A servo motor standing shaft down turns a robot on its base through a spur wheel of module 2.5 with 117 teeth, 190 mm from the motor's axis, and needs its driving gear. Measured down from the motor's seat, the wheel's teeth lie between 44 and 70 mm, the gear room ends at 76 mm, and the 32 mm shaft, which measures 32.03 mm, ends at 66 mm with a 10 × 8 mm key from 10 to 63 mm. The motor gives 86 N m at its peak and turns at up to 3,100 rpm in oil; it must lift out with the gear on its shaft, and the gear has to pass an opening 116 mm across, and 2,500 are made a year.

Centre distance and wheel settle the tooth count: 2 × 190 / 2.5 − 117 = 35. The tips are then 92.5 mm across and pass the 116 mm opening. The teeth run from 40 to 71 mm below the seat, so they cover the wheel on both sides even if the heights are slightly off.

At 86 N m the tooth force is 86 / 0.04375 = 2.0 kN, which bends a tooth with roughly 80 MPa. Wear matters more than strength, so I take 16MnCr5, turn and hob it, broach the keyway, case-harden it and grind the bore.

Above the teeth a hub 56 mm across reaches up to 8 mm from the seat and so uses the whole key. Nearly 9 mm of steel remain over the keyway. The gear is heated and shrunk on, so no pressing force goes through the motor's bearings.

CAD program (build123d, mm):

```python
"""Pinion 1. z = 0 is the motor's seat, and z runs down along the shaft, so the gear is drawn upside down."""

from collections import namedtuple
from math import acos, cos, degrees, pi, radians, sin, tan
from build123d import *

LEAD_IN = 0.8
RUN_IN = 3
PITCH = {3: 0.5, 4: 0.7, 5: 0.8, 6: 1, 8: 1.25, 10: 1.5, 12: 1.75, 16: 2, 20: 2.5, 24: 3, 36: 3}
DRILL_POINT = 140
SERVO = "400 V, with resolver, thermistor and 24 V brake"
Motor = namedtuple("Motor", "name square length flange spigot pcd m shaft shaft_length rated peak kg amps brake_amps mm2 seal cap", defaults=[0])
LARGE = Motor(f"AC servo motor 6 kW at 2000 rpm, 4000 rpm at most, frame 180, {SERVO}", 180, 250, 18, 130, 215, 12, 32, 66, 28.6, 86, 30, 12, 0.9, 2.5, 160, 136)
Gear = namedtuple("Gear", "module teeth shift backlash", defaults=[0.12])
PINION_1 = Gear(2.5, 35, 0)
PRESSURE_ANGLE = 20
KEYS = {19: (6, 6, 3.5), 22: (6, 6, 3.5), 28: (8, 7, 4), 32: (10, 8, 5), 115: (32, 18, 11)}  # DIN 6885: width, height, depth in the shaft
X, Y, Z, ORIGIN = Vector(1, 0, 0), Vector(0, 1, 0), Vector(0, 0, 1), Vector(0, 0, 0)


def facing(way, at=ORIGIN):
    """The work plane at a point that looks this way."""
    return Plane(at, x_dir=X if abs(way.X) < 1e-9 else Y if abs(way.Y) < 1e-9 else Z, z_dir=way)


def lift(way, level, u, v):
    """A point of the side, end or plan view, at a level along the axis that the view looks down."""
    return Vector(level, u, v) if way.X else Vector(u, level, v) if way.Y else Vector(u, v, level)


def polar(r, angle):
    return r * cos(radians(angle)), r * sin(radians(angle))


def corners(points):
    """Start, middle and end of the arc at each corner (u, v, radius); a sharp corner is one point."""
    out = []
    for before, here, after in zip(points[-1:] + points[:-1], points, points[1:] + points[:1]):
        p = Vector(*here[:2])
        if len(here) < 3 or not here[2]:
            out.append([p])
            continue
        a, b = (Vector(*before[:2]) - p).normalized(), (Vector(*after[:2]) - p).normalized()
        half, r = acos(a.dot(b)) / 2, here[2]
        out.append([p + a * (r / tan(half)), p + (a + b).normalized() * (r / sin(half) - r), p + b * (r / tan(half))])
    return out


def contour(points):
    turns, edges = corners(list(points)), []
    for here, after in zip(turns, turns[1:] + turns[:1]):
        if len(here) == 3:
            edges.append(Edge.make_three_point_arc(*here))
        if (after[0] - here[-1]).length > 1e-6:
            edges.append(Edge.make_line(here[-1], after[0]))
    return Wire(edges)


def outline(points):
    """A sketch from corners (u, v) or (u, v, radius)."""
    face = Face(contour(points))
    return face if face.normal_at().Z > 0 else Face(contour(points[::-1]))


def oblong(u0, u1, v0, v1, r=0):
    return [(u0, v0, r), (u1, v0, r), (u1, v1, r), (u0, v1, r)]


def slab(points, axis, start, end, edge=0, draft=0):
    """An outline extruded along an axis from one level to another, with draft and a rounded far edge."""
    plane = facing(axis if end > start else -axis, axis * start)
    local = [(*tuple(plane.to_local_coords(lift(axis, start, *p[:2])))[:2], *p[2:]) for p in points]
    with BuildPart() as body:
        extrude(outline(local), abs(end - start), taper=draft)
        if edge:
            fillet(body.faces().sort_by(Axis.Z)[-1].edges(), edge)
    return plane * body.solid()


def spun(profile, way=Z, at=ORIGIN):
    """A half section (r, z) revolved about an axis."""
    return facing(way, at) * Solid.revolve(Plane.XZ * outline(profile), 360, Axis.Z)


def annulus(bore, d, z0, z1):
    return [(bore / 2, z0), (d / 2, z0), (d / 2, z1), (bore / 2, z1)]


def take(*shapes):
    add(list(shapes), mode=Mode.SUBTRACT)


def turned(profile, cuts=()):
    with BuildPart() as piece:
        revolve(Plane.XZ * outline(profile), Axis.Z)
        machine(cuts)
    return piece.part


def point_length(d, angle=DRILL_POINT):
    return d / 2 / tan(radians(angle / 2))


def cut_section(c):
    r = c.d / 2
    if c.kind == "face":
        return annulus(c.more, c.d, 0, c.depth)
    if c.kind == "spigot":
        return annulus(c.d, c.more, -c.depth, 0.5)
    if c.kind == "cove":
        return [(r, -c.depth, c.more), (3 * r, -c.depth), (3 * r, 0), (r, 0)]
    if c.kind in ("bore", "gap"):
        return annulus(0, c.d, -c.depth, 0.5 * (c.kind == "bore"))
    if c.kind == "seat":
        return [(0, -c.depth), (r, -c.depth), (r, -LEAD_IN), (r + LEAD_IN + 0.2, 0.2), (0, 0.2)]
    if c.kind == "drill":
        return [(0, -c.depth - point_length(c.d, c.more)), (r, -c.depth), (r, RUN_IN), (0, RUN_IN)]
    core, deep, point = (c.d - PITCH[c.d], c.more, DRILL_POINT) if c.kind == "tap" else (c.d - 0.3, c.depth + (c.more == DRILL_POINT), c.more)
    return [(0, -deep - point_length(core, point)), (core / 2, -deep), (core / 2, -c.depth), (r, -c.depth), (r, RUN_IN), (0, RUN_IN)]


def tracks(path, way, r):
    """The faces that a round cutter sweeps along a path."""
    return (Sketch() + [Plane(a, x_dir=b - a, z_dir=way) * outline(oblong(-r, (b - a).length + r, -r, r, r)) for a, b in zip(path, path[1:])]).faces()


def machine(cuts):
    """Takes the machined features off the piece that is being built."""
    chips = []
    for c in cuts:
        if c.kind == "skim":
            chips += [Solid.extrude(face, c.way * c.depth) for face in tracks(c.at, c.way, c.d / 2)]
        else:
            chips += [spun(cut_section(c), c.way, p) for p in c.at]
    if chips:
        take(*chips)


def keyway_top(shaft):
    _, height, deep = KEYS[shaft]
    return shaft / 2 - deep + height + 0.3


def keyway(shaft):
    return slab(oblong(0, keyway_top(shaft), -KEYS[shaft][0] / 2, KEYS[shaft][0] / 2), Z, -400, 400)


Round = namedtuple("Round", "outside inside cuts", defaults=([], []))  # steps (diameter, from z, to z), rising


def stepped(steps, hand):
    """The profile of a shaft (hand 1) or bore (hand -1), with a lead-in on each edge."""
    points = []
    for k, (d, z0, z1) in enumerate(steps):
        low = k == 0 or (d - steps[k - 1][0]) * hand > 3 * LEAD_IN
        high = k == len(steps) - 1 or (d - steps[k + 1][0]) * hand > 3 * LEAD_IN
        points += [(d / 2 - hand * LEAD_IN, z0), (d / 2, z0 + LEAD_IN)] if low else [(d / 2, z0)]
        points += [(d / 2, z1 - LEAD_IN), (d / 2 - hand * LEAD_IN, z1)] if high else [(d / 2, z1)]
    return points


def lathed(piece):
    bore, (z0, z1) = stepped(piece.inside, -1), (piece.outside[0][1], piece.outside[-1][2])
    return turned(stepped(piece.outside, 1) + (bore[::-1] or [(0, z1), (0, z0)]), piece.cuts)


def tip(gear):
    return gear.module * (gear.teeth + 2 + 2 * gear.shift)


def teeth(gear):
    """The outline of an involute spur gear, with a tooth on +x."""
    pitch = gear.module * gear.teeth / 2
    base, top, root = pitch * cos(radians(PRESSURE_ANGLE)), tip(gear) / 2, tip(gear) / 2 - 2.25 * gear.module
    involute = lambda r: tan(a := acos(min(base / r, 1))) - a
    thick = gear.module * (pi / 2 + 2 * gear.shift * tan(radians(PRESSURE_ANGLE))) - gear.backlash
    half = lambda r: degrees(thick / 2 / pitch + involute(pitch) - involute(r))
    foot, step, edges = max(base, root), 360 / gear.teeth, []
    levels = [foot + (top - foot) * share for share in ((0, 0.1, 0.4, 1) if gear.teeth < 20 else (0, 1))]
    for k in range(gear.teeth):
        at = lambda r, hand, shift=0: Vector(*polar(r, (k + shift) * step + hand * half(r)))
        for hand in (-1, 1):
            edges += [Edge.make_three_point_arc(at(low, hand), at((low + high) / 2, hand), at(high, hand)) for low, high in zip(levels, levels[1:])]
            edges += [Edge.make_line(at(root, hand), at(foot, hand))] if foot > root else []
        edges += [Edge.make_line(at(top, -1), at(top, 1)), Edge.make_line(at(root, 1), at(root, -1, 1))]
    return Face(Wire(edges))


PINION_1_BLANK = Round([(56, 8, 40), (tip(PINION_1), 40, 71)], [(LARGE.shaft, 8, 71)])
blank = PINION_1_BLANK
gear = PINION_1
keyed = LARGE.shaft

_, z0, z1 = next(step for step in blank.outside if step[0] == tip(gear))
with BuildPart() as gaps:
    extrude(Pos(0, 0, z0) * Face(Wire.make_circle(tip(gear) / 2 + 2), [teeth(gear).outer_wire()]), z1 - z0, dir=Z)
with BuildPart() as piece:
    add(lathed(blank._replace(outside=[(d + 0.1 * (d == tip(gear)), a, b) for d, a, b in blank.outside])))
    take(gaps.part, *([keyway(keyed)] if keyed else []))

result = piece.part
```
